In a portable plasma cutter, a small coil adds ignition pulses to the torch electrode's lead. This part carries its two windings and its core on the main circuit board.

- Core: ferrite, 12 mm in diameter and 60 mm long, upright. It goes in from the top.
- Winding next to the board: 3 turns of covered wire, taking 10 mm of length and 3 mm of build.
- Winding above it: 14 turns of 3 mm enamelled wire in one layer, with 3.5 mm of build. It carries up to 40 A at 30% duty. Its lower end comes from the choke, and its upper end leads to the torch.
- Pulses are estimated at 9 kV at the torch's end, and the covered wire is fed with 3 kV, so the two windings must stay apart and clear of the core.
- The board has two 3.2 mm holes, 34 mm apart, with the coil's axis midway between them.
- A choke begins 17 mm from the axis, square to the line of the holes.
- Wire and core weigh about 0.1 kg, and the machine is carried by hand.
- The material must not feed a flame.
- 4,000 a year.

One moulding in PBT-GF30 V0 insulates, resists flame and holds both windings in place. Its tube is 17 mm across. The upper space is 48 mm long, because 14 turns and the slope of one more need 15 x 3 = 45 mm. The lower space is 10 mm.

A cheek, 2 mm thick at its root, separates the windings, and a second one closes the top. Both are 26 mm across, so they stand 1 mm above the thicker winding. They also let the M3 nuts pass on their way down to the base: 17 - 3.2 - 13 leaves 0.8 mm. Over the lower cheek a spark has 1.5 + 1.6 + 1 = 4.1 mm to go from winding to winding. That is enough for 3 kV but not for 9 kV, so the upper winding's torch end must be the one at the top.

The bore is blind, so the core stands on a 3 mm floor while its glue sets. It widens from 12.1 to 14.3 mm to release the mould's pin, which still leaves 1.35 mm of wall at the mouth. The cheeks and the top of the base slope slightly, so that two side slides can leave the winding spaces. The base is 44 x 26 mm, with two 3.4 mm holes.

The model, in build123d:

```python
"""Coupling former. The former of the coil that adds the ignition pulses to the electrode's lead."""

from math import radians, tan
from build123d import *

CLEAR_M3 = 3.4
SEAT_R = 0.4
COUPLER_PITCH = 34
FORMER_D = 17
FORMER_BASE = 3
FORMER_CHEEKS = (13, 63)
CHEEK_D = 26
CHEEK_T = 2
ROD_D = 12
X, Y, Z = Vector(1, 0, 0), Vector(0, 1, 0), Vector(0, 0, 1)
CUT, KEEP = Mode.SUBTRACT, Mode.INTERSECT
STANDING = (Align.CENTER, Align.CENTER, Align.MIN)


def outline(points, plane=Plane.XY):
    """A closed outline; a corner (u, v, r) is rounded to r."""
    with BuildSketch(plane) as sketch:
        Polygon(*[p[:2] for p in points], align=None)
        for u, v, r in (p for p in points if len(p) == 3):
            fillet(sketch.vertices().sort_by_distance((u, v, 0))[0], r)
    return sketch.sketch


def prism(points, axis, start, end, mode=Mode.ADD, draft=0):
    """Extrudes an outline along "x" (points are y, z), "y" (x, z) or "z" (x, y)."""
    plane, way = {"x": (Plane.YZ.offset(start), X), "y": (Plane.XZ.offset(-start), Y), "z": (Plane.XY.offset(start), Z)}[axis]
    way = way if end > start else -way
    face = outline(points, plane).face()
    extrude(face if face.normal_at().dot(way) > 0 else -face, abs(end - start), taper=draft, mode=mode)


def turned(points, mode=Mode.ADD):
    """Revolves a half section of (radius, z) about z."""
    revolve(outline(points, Plane.XZ), Axis.Z, mode=mode)


def at(point, way=Z, across=None):
    """The place whose z runs along way, and whose x along across."""
    way = Vector(way).normalized()
    return Plane(origin=Vector(point), x_dir=across or (Y if abs(way.X) > 0.999 else X - way * way.X), z_dir=way).location


def rod(d, start, length, way=Z, mode=Mode.ADD, draft=0):
    """A round boss or pin from start (a point, or a height on the axis) along way."""
    with Locations(at((0, 0, start) if isinstance(start, (int, float)) else start, way)):
        if draft:
            Cone(d / 2, d / 2 - length * tan(radians(draft)), length, align=STANDING, mode=mode)
        else:
            Cylinder(d / 2, length, align=STANDING, mode=mode)


top = FORMER_CHEEKS[1] + CHEEK_T
with BuildPart() as part:
    with BuildSketch():
        SlotOverall(COUPLER_PITCH + 10, CHEEK_D, rotation=90)
        with GridLocations(0, COUPLER_PITCH, 1, 2):
            Circle(CLEAR_M3 / 2, mode=CUT)
    extrude(amount=FORMER_BASE)
    prism([(-CHEEK_D, 0), (CHEEK_D, 0), (CHEEK_D, FORMER_BASE - 0.4), (0, FORMER_BASE), (-CHEEK_D, FORMER_BASE - 0.4)],
          "y", -COUPLER_PITCH, COUPLER_PITCH, KEEP)  # draft for the slides
    rod(FORMER_D, 0, top)
    for z in FORMER_CHEEKS:
        turned([(0, z), (FORMER_D / 2, z), (CHEEK_D / 2, z + 0.2), (CHEEK_D / 2, z + CHEEK_T - 0.2), (FORMER_D / 2, z + CHEEK_T), (0, z + CHEEK_T)])
    roots = part.edges().filter_by(GeomType.CIRCLE).filter_by(lambda e: abs(e.radius - FORMER_D / 2) < 0.01)
    fillet(roots.filter_by_position(Axis.Z, FORMER_BASE + 1, top - 1), SEAT_R)
    turned([(0, FORMER_BASE), (ROD_D / 2 + 0.05, FORMER_BASE, SEAT_R), (ROD_D / 2 + 1.15, top), (0, top)], CUT)

result = part.part
```
